- The walking surface of a 1.44 kg biped on a level table; one pattern should serve both feet, 1,000 a year.
- Datum: the point below the ankle, where the fore-and-aft roll axis and the pitch axis cross in plan.
- Above it lies a 2.5 mm plastic bed, reaching about 21 mm fore and aft, and on that the ankle servo. The servo's M2 threads, 4.5 mm deep, are 4 mm inboard and 13 mm outboard, each 9.5 mm fore and aft.
- The other leg is 58 mm away, so stay within 29 mm inboard.
- The robot's mass centre is about 0.2 m up; it should tolerate 10° of tilt backward and more forward.
- Load: the whole robot with 100 g in its hands, 15 N, on one toe.
- Nothing may stand below the underside.

Tilt sets the length. A heel 44 mm behind the ankle gives atan(44/200) = 12°, and a toe 59 mm ahead gives 16°. Both ends are shallow arcs.

The screw pattern is centred 4.5 mm outboard, so I centre the 60 mm wide sole there too. That makes it symmetrical, and the same piece fits left and right. Its inner edge lies 25.5 mm from the ankle, which leaves 7 mm between the feet.

It is laser cut from 1.5 mm 5052-H32, with both long sides folded up 7.5 mm. The rims stiffen the foot lengthwise more than tenfold and put a rounded edge to the table. Even without them, 15 N at a 38 mm overhang gives only 570 / 20 = 28 MPa.

The four M2 holes are countersunk 4.4 mm from below, so the heads lie flush and the sole stands flat.

The part in build123d (millimetres):

```python
"""Sole. The origin is on the underside, 4.5 mm outboard of the point below the ankle; the toe points to -y, and z is up."""

from math import radians, sin, tan
from build123d import *

BOTH = (-1, 1)
SHEET, BEND_R = 1.5, 1.5
BEND = SHEET + BEND_R
SINK_D = 4.4
SINK_CLEAR = 2.4
SIDE_HOLE_X = (-4.0, 13.0)
SIDE_HOLE_Z = 9.5
SIDE_HOLES = [(x, s * SIDE_HOLE_Z) for x in SIDE_HOLE_X for s in BOTH]
SOLE_W, TOE, HEEL, TOE_SAG, HEEL_SAG, SOLE_RIM = 60.0, 59.0, 44.0, 8.0, 3.0, 7.5
SOLE_OFFSET = sum(SIDE_HOLE_X) / 2


def outline(*corners):
    """A face through corners (x, y) or (x, y, radius)."""
    points = [Vector(c[:2]) for c in corners]
    rounds = []
    for corner, point, before, after in zip(corners, points, points[-1:] + points[:-1], points[1:] + points[:1]):
        a, b, radius = (before - point).normalized(), (after - point).normalized(), corner[2] if corner[2:] else 0
        half = radians(a.get_angle(b)) / 2
        crest = point + (a + b).normalized() * (radius / sin(half) - radius) if radius else None
        rounds.append((point + a * (radius / tan(half)), crest, point + b * (radius / tan(half))))
    edges = []
    for (start, crest, end), (onward, _, _) in zip(rounds, rounds[1:] + rounds[:1]):
        if crest is not None:
            edges.append(Edge.make_three_point_arc(start, crest, end))
        if (onward - end).length > 1e-6:
            edges.append(Edge.make_line(end, onward))
    face = Face(Wire(edges))
    return face if face.normal_at().Z > 0 else outline(*corners[::-1])


def mirrored(*half):
    """The corners of a right half, followed by those of the left half."""
    return [*half, *((-c[0], *c[1:]) for c in half[::-1] if c[0])]


def plate(plane, *corners, thickness=SHEET):
    """A flat of sheet on the plane."""
    extrude(plane * outline(*corners), thickness, dir=plane.z_dir)


def fold(plane, a, b, angle=90, thickness=SHEET, radius=BEND_R):
    """A bend along the edge a-b, which has the sheet on its right; gives the plane of the flange beyond it."""
    start, end = plane.from_local_coords(a), plane.from_local_coords(b)
    edge = Plane((start + end) / 2, x_dir=end - start, z_dir=plane.z_dir)
    centre = thickness + radius if angle > 0 else -radius
    section = edge.location * Pos(0, 0, thickness / 2) * Face.make_rect((end - start).length, thickness, Plane.XZ)
    revolve(section, Axis(edge.origin + edge.z_dir * centre, edge.x_dir * angle), abs(angle))
    return Plane(edge.location * Pos(0, 0, centre) * Rot(angle, 0, 0) * Pos(0, 0, -centre))


def flange(plane, a, b, height, angle=90, corner=2.0):
    """A bend and a plain flange with round corners."""
    beyond, half = fold(plane, a, b, angle), (Vector(a) - Vector(b)).length / 2
    plate(beyond, *mirrored((half, 0), (half, height, corner)))
    return beyond


def countersinks(plane, places):
    """For M2 screws whose heads lie flush with the plane."""
    with Locations(plane), Locations(*places):
        CounterSinkHole(SINK_CLEAR / 2, SINK_D / 2, SHEET, 90)


SOLE_HOLES = [(x - SOLE_OFFSET, z) for x, z in SIDE_HOLES]

half, front, back = SOLE_W / 2 - BEND, TOE_SAG - TOE, HEEL - HEEL_SAG
with BuildPart() as part:
    with BuildSketch():
        with BuildLine():
            ThreePointArc((-half, front), (0, -TOE), (half, front))
            Line((half, front), (half, back))
            ThreePointArc((half, back), (0, HEEL), (-half, back))
            Line((-half, back), (-half, front))
        make_face()
    extrude(amount=SHEET)
    flange(Plane.XY, (half, back), (half, front), SOLE_RIM - BEND, corner=3.5)
    flange(Plane.XY, (-half, front), (-half, back), SOLE_RIM - BEND, corner=3.5)
    countersinks(-Plane.XY, SOLE_HOLES)

result = part.part
```
